All the cables of a welding robot climb through its turning waist. We need a fixed tube that keeps them apart from the gears and keeps the grease in.

Datum is the underside of the base's deck, with heights upward. The tube comes in from below. The deck has four M5 threads on a 71 circle, an O-ring room of 59 diameter up to 5.2 with a 20° lead-in over its first 2 mm, and then a 56 H7 bore up to 19. The O-ring has 2 mm cord. Above, a gear shaft of 59 bore spins round the tube at up to 1,250 rpm. A lip seal for a 55 shaft sits at 136 to 144 and turns ±168° with the waist; the tube enters it against the lip. The tube should end near 156.

The cables need a clear circle of 46, inside plastic bushes 1.5 thick at both mouths. Below the deck, keep within 104 diameter. 300 a year.

The cables and bushes need 49 mm, and the seal runs on 55, so the bore is 50 and the wall 2.5 mm. I turn the tube from C45 hollow bar, because the lip needs a smooth, round steel track. The gear shaft clears it by 2 mm all round.

Every outside step gets smaller toward the top, so the tube passes up through the deck in one move. An 84 mm flange, 6 thick, takes the screws. Above it a 58.8 mm step, 2 long, holds the O-ring past the lead-in, in the straight part of its room. The 55.96 mm land centres the tube in the deck and leaves the 2 mm cord a gap of 1.52 mm, a squeeze of 24 %. The land's top edge is still drawn sharp, though the O-ring slides down over it and it must find the deck's bore: it needs a smooth 0.4 mm chamfer, which the 0.48 mm step has room for.

The far end tapers at 20° to 51.3 mm, so it opens the lip instead of folding it back. The finished tube is blackened.

CAD program (CadQuery, mm):

```python
"""Cable tube. z = 0 is the flange's underside, so the deck's underside lies at z = 6; DECK_UNDER and TUBE_TOP are heights above the robot's foot."""

import math
import cadquery as cq

EDGE = 0.5
PLAY = 0.04
CLEAR = {3: 3.4, 4: 4.5, 5: 5.5, 6: 6.6, 8: 9, 10: 11}
CORD = 2
DECK_UNDER = 138
TUBE_D, TUBE_LAND, TUBE_BORE, TUBE_FLANGE, TUBE_LIP, TUBE_TOP = 55, 56, 50, 84, 6, 294
RAMP_LONG = 2
TUBE_GLAND = TUBE_LAND + 1.5 * CORD
TUBE_STEP = TUBE_GLAND - 0.2
NOSE_ANGLE = 20
NOSE_EDGE = 0.2
TUBE_NOSE = 51.3

length = TUBE_LIP + TUBE_TOP - DECK_UNDER
nose_long = (TUBE_D - TUBE_NOSE) / 2 / math.tan(math.radians(NOSE_ANGLE))
land = TUBE_LAND - PLAY

# The (radius, z) points: up the outside, then down the bore
profile = [
    (TUBE_FLANGE / 2 - EDGE, 0),
    (TUBE_FLANGE / 2, EDGE),
    (TUBE_FLANGE / 2, TUBE_LIP - EDGE),
    (TUBE_FLANGE / 2 - EDGE, TUBE_LIP),
    (TUBE_STEP / 2, TUBE_LIP),
    (TUBE_STEP / 2, TUBE_LIP + RAMP_LONG - EDGE),
    (TUBE_STEP / 2 - EDGE, TUBE_LIP + RAMP_LONG),
    (land / 2, TUBE_LIP + RAMP_LONG),
    (land / 2, TUBE_LIP + 19),
    (TUBE_D / 2, TUBE_LIP + 19),
    (TUBE_D / 2, length - nose_long),
    (TUBE_NOSE / 2, length),
    (TUBE_BORE / 2 + NOSE_EDGE, length),
    (TUBE_BORE / 2, length - NOSE_EDGE),
    (TUBE_BORE / 2, EDGE),
    (TUBE_BORE / 2 + EDGE, 0),
]

tube = cq.Workplane("XZ").polyline(profile).close().revolve(360, (0, 0, 0), (0, 1, 0))

# flange screws
screws = (
    cq.Workplane("XY", origin=(0, 0, -0.5))
    .polarArray(71 / 2, 45, 360, 4)
    .circle(CLEAR[5] / 2)
    .extrude(TUBE_LIP + 1)
)

result = tube.cut(screws)
```
